Motors travel with an open power receptacle on top. Until the installer connects the cable, its contacts need a cover that goes on and comes off by hand, without tools or turning. Depths are measured down from the receptacle's open end.
- Receptacle: round metal shell with a 1 3/8-18 thread, 34.9 mm over the crests. The thread runs from about 2 to 15 mm down.
- Four screw heads stand round the shell: their tops are 14.7 mm down, and their nearest edges 19.6 mm from its axis.
- The cover must hold through shaking and handling, accept the normal spread of thread sizes, and leave the thread unmarked.
- Dust and splashes only; the mated plug does the real sealing.
- It is thrown away after use. 5,000 a year.

A plain bore tight enough to grip a thread would be too sensitive to size, so this cap grips at three places only. Three ribs, 0.9 mm wide, reach 0.35 mm inside the thread's crests near the top. Between them the skirt stands about 0.75 mm clear, which leaves it room to flatten inward as the ribs are pushed out. This takes up the spread of sizes and keeps the push light.

LDPE is soft enough to flex and can't mark a metal thread. It is injection moulded.

The skirt is 39.4 mm across with a wall of 1.5, thinning to 1.2 at the mouth, and ends 14.6 mm down, just above the screw heads. The ribs are cut back at the mouth, so the cap finds the shell before it starts to grip.

The top is 1.6 mm thick and rests on the shell's end. Its rim is 42 mm across and stands 1.3 past the skirt, for fingertips to pull on. The mould parts under that rim.

The model, in CadQuery:

```python
"""Dust cap. Three ribs grip the crests of the receptacle's thread, and the skirt flattens inward between them; the underside of its top lies on z = 0."""

import cadquery as cq

POWER_SHELL_D = 34.9
CAP_D, CAP_H, CAP_RIM_D, CAP_TOP = 39.4, 16.2, 42, 1.6
CAP_WALL, CAP_RIB_W, CAP_GRIP = 1.5, 0.9, 0.35


def revolved(points):
    """A round piece, from half of its section revolved about Z."""
    return cq.Workplane("XZ").polyline(points).close().revolve(360, (0, 0, 0), (0, 1, 0))


r, crest, mouth = CAP_D / 2, POWER_SHELL_D / 2, CAP_TOP - CAP_H

cap = revolved([(0, 0), (r - CAP_WALL, 0), (r - CAP_WALL + 0.15, mouth), (r - 0.15, mouth), (r, 0.4),
                (CAP_RIM_D / 2, 0.4), (CAP_RIM_D / 2 - 0.1, CAP_TOP), (0, CAP_TOP)])
# the skirt's two roots, inside under the top and outside under the rim
cap = cap.edges(
    cq.selectors.RadiusNthSelector(0) + cq.selectors.RadiusNthSelector(3)
).fillet(0.5)

ribs = (
    cq.Workplane("XY")
    .polarArray(crest - CAP_GRIP + 1, 90, 360, 3)
    .rect(2, CAP_RIB_W)
    .extrude(mouth + 1, taper=0.6)
)
# lead-in at the mouth
lead_in = revolved([(0, mouth), (crest + 0.8, mouth), (crest + 0.8, mouth + 1), (crest - 0.6, mouth + 3.5), (0, mouth + 3.5)])

result = cap.union(ribs).cut(lead_in)
```
